- Job: cover and carry the radio receiver on top of a small quadcopter's circuit boards, and hold its tail light.
- Datum: centre of the mounting plane, z up, y to the rear.
- Four M2 screws at (±10, ±10) stand 7.7 mm above the plane and take nuts 4 mm across flats. Rubber grommets, 4.6 mm across, bear from below.
- Receiver: 17 × 3 × 11 mm, 1.2 g, taped on. Four wires rise from the board below at y −7.9, between x ±4.6 and ±6; a thin aerial must leave freely.
- Tail light: board 24 × 7 × 0.8 mm, taped on, facing rearward with its middle at z 6.5.
- Propeller tips sweep circles of radius 31.7 about (±40.5, ±40.5).
- A fall loads the receiver with about 2 N.
- Make 5,000 a year.

Loads are tiny, so the parts it holds set the shape. It is a moulded PA6 tower, 24 × 11.4 mm at the base and 19 mm high, with 1.2 mm walls. The room inside is 21.6 × 9 mm at the bottom, enough for the 17 mm receiver taped to the rear wall.

Two foot strips, 1.6 mm thick, carry the four screw holes. They reach 13.2 mm to front and rear, which leaves the nuts clear of the tower and the whole piece outside the propeller circles.

Two 3.4 mm holes in the top let in the receiver's wires and let out its aerial. Four ribs run up the front. Four short ones at the back end at z 2.95 and form a shelf under the tail light, which puts its middle at 6.5.

The tower is open below and its walls lean 1°, so a plain two-part mould releases it. The gate is at the edge of a foot.

CAD program (CadQuery, mm):

```python
"""Canopy. A ribbed tower on four feet; it shelters the receiver, and carries its aerial and the tail light."""

import math
import cadquery as cq

STACK = 20
M2_CLEAR = 2.2
LIGHT_W = 7
CANOPY_W, CANOPY_D, CANOPY_H, CANOPY_WALL, CANOPY_FOOT = 24, 11.4, 19, 1.2, 1.6
CANOPY_RIBS = (-7.2, -2.4, 2.4, 7.2)
TAIL_Z = 6.5                        # the middle of the tail light
CANOPY_HOLE_X = (-5, 5)             # for the receiver's wires


def block(w, h, height, draft, r):
    """A rounded block with that outline at z = 0, which narrows toward its top."""
    less = height * math.tan(math.radians(draft))
    low = cq.Sketch().rect(w, h).vertices().fillet(r)
    high = cq.Sketch().rect(w - 2 * less, h - 2 * less).vertices().fillet(r - less)
    return (
        cq.Workplane("XY")
        .placeSketch(low, high.moved(cq.Location(cq.Vector(0, 0, height))))
        .loft(ruled=True)
    )


STACK_HOLES = [(x * STACK / 2, y * STACK / 2) for x in (-1, 1) for y in (-1, 1)]

d, t = CANOPY_D / 2, CANOPY_WALL

feet = (
    cq.Workplane("XY")
    .pushPoints([(-STACK / 2, 0), (STACK / 2, 0)])
    .rect(6.4, STACK + 6.4)
    .extrude(CANOPY_FOOT)
    .edges("|Z")
    .fillet(3)
)
tower = block(CANOPY_W, CANOPY_D, CANOPY_H, 1, 2).faces(">Z").edges().fillet(1)
ribs = (
    cq.Workplane("XY")
    .pushPoints([(x, -(d + 1.4) / 2) for x in CANOPY_RIBS])
    .rect(1.5, d + 1.4)
    .extrude(CANOPY_H - 1.5, taper=0.7)
)
# a shelf for the tail light
shelf = (
    cq.Workplane("XY")
    .pushPoints([(x, (d + 1) / 2) for x in CANOPY_RIBS])
    .rect(1.5, d + 1)
    .extrude(TAIL_Z - LIGHT_W / 2 - 0.05, taper=0.7)
)
pocket = block(CANOPY_W - 2 * t, CANOPY_D - 2 * t, CANOPY_H - t, 1, 1)
stack_holes = (
    cq.Workplane("XY")
    .pushPoints(STACK_HOLES)
    .circle(M2_CLEAR / 2)
    .extrude(CANOPY_FOOT)
)
wire_holes = (
    cq.Workplane("XY", origin=(0, 0, CANOPY_H - 3))
    .pushPoints([(x, -1.5) for x in CANOPY_HOLE_X])
    .circle(3.4 / 2)
    .extrude(3)
)

canopy = (
    tower.union(feet)
    .union(ribs)
    .union(shelf)
    .cut(pocket)
    .cut(stack_holes)
    .cut(wire_holes)
)

result = canopy
```
